- Fixes a drone's landing leg to the underside of its hub. 200 a year, two per aircraft.
- Datum: the point where the leg's axis meets the flat underside, x outboard, y forward.
- Leg: a tube 25 mm outside with 1 mm wall, leaning 15.3° outward. It ends 9 mm short of the datum along its axis. A 3.1 mm hole crosses it fore and aft, 20 mm from the datum.
- Hub: four M4 screws come down through it at x = −2 and −27, y = ±21, and stand out 6 mm.
- Load: 568 N upward on the skid, 470 mm below and 129 mm outboard of the datum, when one side lands first.
- The leg must come out for replacement, and must go back at the same angle about its axis, since it carries the skid.
- Mud, wet grass.

The load tries to tip the bracket outward about its outer edge, 16 mm outboard. That is 568 N × 113 mm, held by two screws 43 mm away and two 18 mm away, so the inner ones pull about 640 N each. The head therefore reaches 35 mm inboard and is 56 mm wide, with M4 threads 7 mm deep. Its top is cut at 15.3° to lie flat on the hub.

The socket is 31 mm outside, with a wall of 2.9 mm, and runs 48 mm down the leg, so it holds 39 mm of tube. At its mouth the tube carries 568 × 0.116 = 66 N m.

Two M3 screws close a 2 mm slit on the inboard side and take out the play. An M3 bolt through the tube's cross hole sets the angle and keeps the leg in.

I mill it from 6061 along the leg's axis, then face the slant on an angle plate, and anodise it.

The model, in CadQuery:

```python
"""Leg bracket."""

import math
import cadquery as cq

CLEAR = {2.2: 2.6, 2.5: 2.9, 2.9: 3.4, 3: 3.4, 4: 4.5}  # clearance hole for each screw
LOCATING_D = 3.1  # an M3 screw that clocks a tube stands in this hole
PITCH = {2.5: 0.45, 3: 0.5, 4: 0.7, 5: 0.8}
RUN_OUT = 3  # pitches of drilled hole under a blind thread
LEAD_IN = 0.5
SOCKET_PLAY = 0.15
SPOT_D = 8
SPOT_DEPTH = 0.6
LUG_W = 14
SLIT = 2
BLEND_R = 6.5
LEG_SPLAY = 15.3
LEG_D = 25
LEG_SEAT = 9
LEG_SOCKET_D = 31
LEG_SOCKET_L = 48
LEG_SCREWS, LEG_HEAD, LEG_CLAMPS, LEG_CLAMP_X = [(x, y) for x in (-2, -27) for y in (21, -21)], (-34, 56, 13), (30, 42), -17
LEG_LUG_X, LEG_SLIT_END, LEG_THREAD, LEG_BOLT_Z = -22, 19, 7, 20  # a bolt across the leg sets its angle about its axis


def tapped(body, plane, points, d, depth):
    """A blind thread, and the drilled hole under it."""
    holes = cq.Workplane(plane).pushPoints(points)
    thread = holes.circle(d / 2).extrude(-depth)
    drilled = holes.circle((d - PITCH[d]) / 2).extrude(-(depth + RUN_OUT * PITCH[d]))
    return body.cut(thread).cut(drilled)


def socket(d, length):
    """A round socket with a rib that blends into it."""
    r = d / 2
    blend_y = LUG_W / 2 + BLEND_R
    blend_x = -math.sqrt((r + BLEND_R) ** 2 - blend_y**2)
    k = r / (r + BLEND_R)
    return (
        cq.Workplane("XY")
        .moveTo(LEG_LUG_X, LUG_W / 2)
        .lineTo(blend_x, LUG_W / 2)
        .tangentArcPoint((k * blend_x, k * blend_y), relative=False)
        .threePointArc((r, 0), (k * blend_x, -k * blend_y))
        .tangentArcPoint((blend_x, -LUG_W / 2), relative=False)
        .lineTo(LEG_LUG_X, -LUG_W / 2)
        .close()
        .extrude(-length)
    )


def clamp_screw_hole(body, x, z):
    """Clearance in the near jaw, thread in the far one."""
    jaw = cq.Workplane("XZ", origin=(x, -LUG_W / 2, z))
    return (
        body.cut(jaw.circle(3 / 2).extrude(-(LUG_W + 4)))
        .cut(jaw.circle(CLEAR[3] / 2).extrude(-LUG_W / 2))
        .cut(jaw.circle(6.5 / 2).extrude(10))
    )


splay = math.radians(LEG_SPLAY)
LEG_TOP = cq.Plane(  # the belly, seen from the leg
    origin=(0, 0, 0),
    xDir=(math.cos(splay), 0, -math.sin(splay)),
    normal=(math.sin(splay), 0, math.cos(splay)),
)


def make_leg_bracket():
    """z runs up the leg; the head is cut off at the belly's slant."""
    inner, width, depth = LEG_HEAD
    r = LEG_SOCKET_D / 2
    part = (
        cq.Workplane("XY", origin=((r + inner) / 2, 0, 0))
        .box(r - inner, width, 2 * depth)
        .edges("|Z")
        .fillet(8)
        .union(socket(LEG_SOCKET_D, LEG_SOCKET_L))
        .cut(cq.Workplane(LEG_TOP).rect(200, 200).extrude(50))
    )

    bore_r = (LEG_D + SOCKET_PLAY) / 2
    part = part.cut(
        cq.Workplane("XZ")
        .polyline(
            [
                (0, -LEG_SOCKET_L),
                (bore_r + LEAD_IN, -LEG_SOCKET_L),
                (bore_r, -LEG_SOCKET_L + LEAD_IN),
                (bore_r, -LEG_SEAT),
                (0, -LEG_SEAT),
            ]
        )
        .close()
        .revolve(360, (0, 0), (0, 1))
    )

    slit_end = LEG_SOCKET_L + 2
    part = part.cut(
        cq.Workplane("YZ", origin=(LEG_LUG_X, 0, -(LEG_SLIT_END + slit_end) / 2))
        .slot2D(slit_end - LEG_SLIT_END + SLIT, SLIT, 90)
        .extrude(11)
    )
    for z in LEG_CLAMPS:
        part = clamp_screw_hole(part, LEG_CLAMP_X, -z)
    part = tapped(part, LEG_TOP, LEG_SCREWS, 4, LEG_THREAD)

    part = part.cut(
        cq.Workplane("XZ", origin=(0, 0, -LEG_BOLT_Z)).circle(LOCATING_D / 2).extrude(r, both=True)
    )
    for s in (1, -1):
        part = part.cut(
            cq.Workplane("XZ", origin=(0, s * (r - SPOT_DEPTH), -LEG_BOLT_Z))
            .circle(SPOT_D / 2)
            .extrude(-s * 2)
        )
    return part


result = make_leg_bracket()
```
